Two of these join the carrying grip of a robotic mower to its housing, which makes 6,000 a year. Each works in a housing slot 4.8 mm wide on a fixed M4 screw, whose axis is the datum. Stowed, the grip's foot is 14.6 mm above it. The grip has a socket of 10.1 x 4.1 mm, 22 mm deep, with a 4 mm pin 13 mm above the foot. The user draws the grip up 20 mm and then swings it 90° to the rear. A shelf stops the swing at both ends: its rear face is 5 mm in front of the axis and its underside 5 mm above it. The slot's end wall is 13 mm in front. One arm carries 155 N along its length, outdoors and often wet.

One flat piece can be link, slide and stop. I cut it by laser from 4 mm stainless steel 304, 10 mm wide and 68.6 mm long; it needs no coating that the slot would rub off.

A slot 4.2 mm wide, with 20 mm between its end centres, runs on the M4 screw and gives the pull. Half the width, 5 mm, matches the shelf: upright, the arm's edge rests against the shelf's face, and swung out, its tail comes up under the shelf. The tail reaches 12 mm past the screw when the arm is drawn up, 1 mm short of the end wall.

Beside the slot 5.8 x 4 mm of steel remains, so 155 N gives 6.7 MPa. The 4 mm pin hole is 27.6 mm above the stowed screw.

The model, in CadQuery:

```python
"""Handle arm. Along x from the pivot's screw, which runs in its slot."""

import cadquery as cq

HANDLE_Z = 143.6
HANDLE_PIVOT = 129
ARM_W = 10
ARM_T = 4
ARM_TAIL = 12
HANDLE_PULL = 20  # the grip is drawn up so far before it swings out
ARM_TANG = 22
ARM_PIN = 13

foot = HANDLE_Z - HANDLE_PIVOT
arm = (
    cq.Workplane("XY", origin=(-HANDLE_PULL - ARM_TAIL, 0, 0))
    .box(HANDLE_PULL + ARM_TAIL + foot + ARM_TANG, ARM_W, ARM_T, centered=(False, True, False))
    .edges("|Z")
    .fillet(2)
    .faces(">Z")
    .workplane(origin=(-HANDLE_PULL / 2, 0, 0))
    .slot2D(HANDLE_PULL + 4.2, 4.2)
    .cutThruAll()
    .faces(">Z")
    .workplane(origin=(foot + ARM_PIN, 0, 0))
    .hole(4)
)

result = arm
```
